- Job: keep two cables, 15 and 9 mm thick, from rubbing where they rise from a robot's hollow pedestal into its base.
- Datum: the joint between pedestal plate and base, z = 0, up positive, on the vertical centre line.
- The plate is 16 mm thick, with a 170 mm round window. Around the window is a recess, 185 mm across and 5.3 mm deep, open at z = 0.
- The base lies on the plate. Its opening is 175 mm across, and it has a cast edge at z = 10 over which the cables turn.
- The cables need a clear way of 150 mm. They shift sideways as the robot swivels by ±170°, with a pull of a few newtons.
- The base's bolts must not squeeze the piece.
- Indoors, up to 45 °C, with some grease. 1,200 a year.

The cables slide on this ring under a light pull, so it is acetal, which is smooth and needs no grease. It is turned from tube.

The bore is 152 mm and both mouths are rounded to R6. The ring is 30 mm high. Seated in the recess, it reaches from z = −17.8 to z = 12.2, so it covers the plate's lower edge and stands 2.2 mm above the cast edge.

A flange of 184 × 5 mm lies in the recess, and the base overlaps it by about 4 mm all round. That holds it without screws. It has 0.3 mm of play in height, so the bolts' load passes it by. Across, it has 1 mm; 25 K of warming takes about 184 × 0.00011 × 25 = 0.5 mm of that.

The flange sits at mid-height, so the ring can go in either way up.

The model, in OpenSCAD:

```openscad
// Fairlead. It keeps the cables off the edges of the pedestal's plate and off the base's cast edge, and goes in either way up.
// Here z = 0 is the ring's mid-height; seated, that lies 2.8 mm below the joint between plate and base.

$fn = 360;

// lines the cables' way through the pedestal's plate
FAIRLEAD_BORE = 152;
FAIRLEAD_D = 168;
FAIRLEAD_HIGH = 30;
FAIRLEAD_ROUND = 6;
FAIRLEAD_FLANGE = 184;
FAIRLEAD_THICK = 5;
FAIRLEAD_CHAMFER = 1;  // lead-ins on the outer corners

// The points of an arc about a centre.
function arc(centre, radius, from, to, steps = 24) =
    [for (i = [0 : steps])
        let (a = from + (to - from) * i / steps)
        centre + radius * [cos(a), sin(a)]];

// The ring's section, as (radius, height).
module profile() {
    bore = FAIRLEAD_BORE / 2;
    body = FAIRLEAD_D / 2;
    flange = FAIRLEAD_FLANGE / 2;
    high = FAIRLEAD_HIGH / 2;
    thick = FAIRLEAD_THICK / 2;
    r = FAIRLEAD_ROUND;
    c = FAIRLEAD_CHAMFER;

    polygon(concat(
        arc([bore + r, -high + r], r, 180, 270),
        [
            [body - c, -high], [body, -high + c],
            [body, -thick],
            [flange - c, -thick], [flange, -thick + c],
            [flange, thick - c], [flange - c, thick],
            [body, thick],
            [body, high - c], [body - c, high]
        ],
        arc([bore + r, high - r], r, 90, 180)
    ));
}

rotate_extrude()
    profile();
```
